A lift gearbox has to stand off a robot's carriage plate so that its shaft ends exactly 23 mm behind the plate's front face. The shaft ends 65 mm from the gearbox's own face, which has a 110 mm spigot, 12 mm long, and four 9 mm holes on a 130 mm circle at 45°. The plate has a 110 mm bore on the same axis, and M8 threads 72 mm to each side and 56 above and below. A gear 105 mm over its tips sits on the shaft and must pass through during assembly. Two cable clamps hang from the underside, 32 mm to each side and 26 in front of the plate. Output torque peaks at 325 N m; gearbox and motor weigh about 20 kg. Grease must not escape. 300 a year.

The shaft sets the length: 65 - 23 = 42 mm between the two faces. A solid block with a large bore bridges that stiffly. Aluminium 6061-T6 mills quickly and keeps the weight down on a moving carriage.

The bore is 106 mm, so the 105 mm gear passes with the gearbox. In front a recess 12.5 mm deep takes the gearbox's spigot; behind, a 3 mm spigot enters the plate. The rear spigot is cut true to the recess, because it decides how the gears mesh.

The body is 120 mm square, with its corners trimmed to 156 mm. The gearbox screws go in from the rear, with their heads sunk 9 mm, so they are fitted before the block meets the plate. At 325 N m each takes 325 / (4 x 0.065) = 1.25 kN sideways, which clamping friction can hold. The gear's teeth, 50 mm from the axis and at 20°, also push the shaft sideways with 325 / (0.05 x cos 20°) = 6.9 kN. If friction gives way to both together, the gearbox's spigot bears on its recess, at only 6900 / (110 x 11) = 5.7 MPa. A 164 x 130 x 10 mm flange carries the plate's four screws outside the body, and its flat rear face, bedded on liquid gasket, seals in the grease. The bore lets grease through to the gearbox, so the joint there needs liquid gasket too. Two M6 threads underneath take the clamps.

The part in CadQuery (millimetres):

```python
"""Gearbox mount. Holds the gearbox off, so that its shaft ends 23 mm behind the carriage plate's front face. The face that is bedded on that plate, on liquid gasket, is z = 0; y is up, and z points forward to the gearbox."""

from math import cos, radians, sin
import cadquery as cq


def ring(circle, count, first=0):
    """Points evenly spaced on a bolt circle."""
    turns = [radians(first + 360 * i / count) for i in range(count)]
    return [(circle / 2 * cos(a), circle / 2 * sin(a)) for a in turns]


def corners(u, v, about=(0, 0)):
    """Four points, u and v to each side of a centre."""
    return [(about[0] + i * u, about[1] + j * v) for i, j in ((1, 1), (-1, 1), (-1, -1), (1, -1))]


SIDES = (-1, 1)
PITCH = {3: 0.5, 4: 0.7, 5: 0.8, 6: 1, 8: 1.25, 10: 1.5, 12: 1.75, 16: 2, 24: 3}  # ISO 261 coarse
CLEAR = {3: 3.4, 4: 4.5, 5: 5.5, 6: 6.6, 8: 9, 10: 11, 12: 13.5, 16: 17.5}  # ISO 273 medium
COUNTERBORE = {8: (15, 9), 10: (18, 11)}  # DIN 974: diameter, depth
LEAD = 0.5  # lead-in chamfer on bores and spigots
SLIP = 0.03  # a spigot's clearance on its diameter
MILLED_SLIP = 0.06  # larger seats are milled, to the top of H8
PLATE_T = 30
PLATE_X = 178
PLATE_FACE = PLATE_X + PLATE_T
GEAR_X = 185
GEARBOX_SPIGOT = 110
GEARBOX_SPIGOT_L = 12
GEARBOX_SHAFT_L = 65
GEARBOX_HOLES = ring(130, 4, 45)
GEARBOX_X = GEAR_X + GEARBOX_SHAFT_L
MOUNT_L, MOUNT_FRAME, MOUNT_CORNER, MOUNT_FLANGE, MOUNT_SCREWS = GEARBOX_X - PLATE_FACE, 120, 156, (164, 130, 10), corners(72, 56)  # the square block between plate and gearbox
MOUNT_SPIGOT_L, MOUNT_BORE = 3, 106  # the drive gear passes its bore
MOUNT_CLAMP_X = 234
MOUNT_CLAMP_TAP_Y = 32


def tapped(body, plane, places, size, depth):
    """Blind threads: the tap drill goes three pitches deeper."""
    body = body.copyWorkplane(plane).pushPoints(places).hole(size, depth)
    return body.copyWorkplane(plane).pushPoints(places).hole(size - PITCH[size], depth + 3 * PITCH[size])


MOUNT_RECESS = GEARBOX_SPIGOT_L + 0.5
SEAT = GEARBOX_SPIGOT + MILLED_SLIP

flange_w, flange_h, flange_t = MOUNT_FLANGE
flange = cq.Workplane("XY").rect(flange_w, flange_h).extrude(flange_t).edges("|Z").fillet(6)
frame = (
    cq.Workplane("XY")
    .rect(MOUNT_FRAME, MOUNT_FRAME)
    .extrude(MOUNT_L)
    .intersect(cq.Workplane("XY").circle(MOUNT_CORNER / 2).extrude(MOUNT_L))
)
spigot = (
    cq.Workplane("XY")
    .circle((GEARBOX_SPIGOT - SLIP) / 2)
    .extrude(-MOUNT_SPIGOT_L)
    .faces("<Z")
    .edges()
    .chamfer(LEAD)
)

top = cq.Workplane("XY", origin=(0, 0, MOUNT_L))
back = cq.Workplane("YX")
underside = cq.Workplane("XZ", origin=(0, -MOUNT_FRAME / 2, MOUNT_CLAMP_X - PLATE_FACE))

part = (
    flange.union(frame)
    .union(spigot)
    .copyWorkplane(top)
    .pushPoints([(0, 0)])
    .hole(MOUNT_BORE)
    .copyWorkplane(top)
    .pushPoints([(0, 0)])
    .cskHole(SEAT, SEAT + 2 * LEAD, 90, MOUNT_RECESS)
    .copyWorkplane(back)
    .pushPoints(GEARBOX_HOLES)
    .cboreHole(CLEAR[8], *COUNTERBORE[8])
    .copyWorkplane(top)
    .pushPoints(MOUNT_SCREWS)
    .hole(CLEAR[8])
)
part = tapped(part, underside, [(s * MOUNT_CLAMP_TAP_Y, 0) for s in SIDES], 6, 10)

result = part
```
